Front landing leg for a 15 kg rental drone. Legs are the first thing to break, so a depot hand must be able to change one without opening the airframe.

Requirements, from the centre of the socket's seat:

- The seat is a flat face on a 32 mm round socket, square to the leg, with an M8 thread 12 mm deep.
- The leg leans 10.5° from vertical; level ground is 229 mm below the seat's centre.
- It is held by a 40 mm long M8 stud, 12 mm of it in the socket; leg and stud come off together.
- At the bottom it takes a rubber ball foot of 19 mm diameter, with a plug 14.9 mm across and 10 long.
- Hard landing: 300 N straight up at the foot.
- Mud, rain, sun, −10 to 45 °C.
- 300 a year.

With the leg leaning 10.5°, 300 N upward puts 55 N across the foot. The weakest tube section lies just below the stud, 189 mm from the foot, and sees 10 N·m.

I print a tapered tube in nylon powder, since nylon gives before it shatters and 300 a year does not pay for a mould. It is 28 mm across at the seat and 19 at the foot, with walls of 2 to 2.3 mm. Below the stud the modulus is about 990 mm³, so bending and compression together make 12 MPa, well below what PA12 bears.

The top is solid for 30 mm round an 8.2 mm bore that takes 28 mm of stud. The bore is plain and 0.2 mm wider than the stud, so the stud is glued in; only then does it come off with the leg. Its broad flat face bears on the socket, so the stud is not left to carry the bending alone. The lower end has a straight 15 mm bore, 12 deep, for the foot's plug, which is glued in too. From seat to ball centre it measures 223.2 mm.

CAD program (CadQuery, mm):

```python
"""Leg."""

import math

import cadquery as cq

DATUM = 265
STUD_INSERT_L = 12
LEG_TOP, LEG_SPLAY, LEG_TOP_D, LEG_END_D, LEG_WALL = (212, 192, -36), 10.5, 28, 19, 2
STUD_D, STUD_L = 8, 40


def leg_length(socket_z, splay):
    """From the socket's seat to the middle of the ball foot."""
    return round((DATUM + socket_z - LEG_END_D / 2) / math.cos(math.radians(splay)), 1)


def turned(*profile):
    """A round piece from the corners of its half section, as (radius, z)."""
    return cq.Workplane("XZ").polyline(profile).close().revolve(360, (0, 0), (0, 1))


length, top, end, seat = leg_length(LEG_TOP[2], LEG_SPLAY), LEG_TOP_D / 2, LEG_END_D / 2, STUD_L - STUD_INSERT_L
stud = STUD_D / 2 + 0.1

result = turned(
    (stud, 0),
    (top - 0.5, 0),
    (top, -0.5),
    (end, -length),
    (end - LEG_WALL, -length),
    (end - LEG_WALL, 12 - length),
    (top - LEG_WALL - 1, -seat - 6),
    (2, -seat - 2),
    (2, -seat),
    (stud, -seat),
)
```
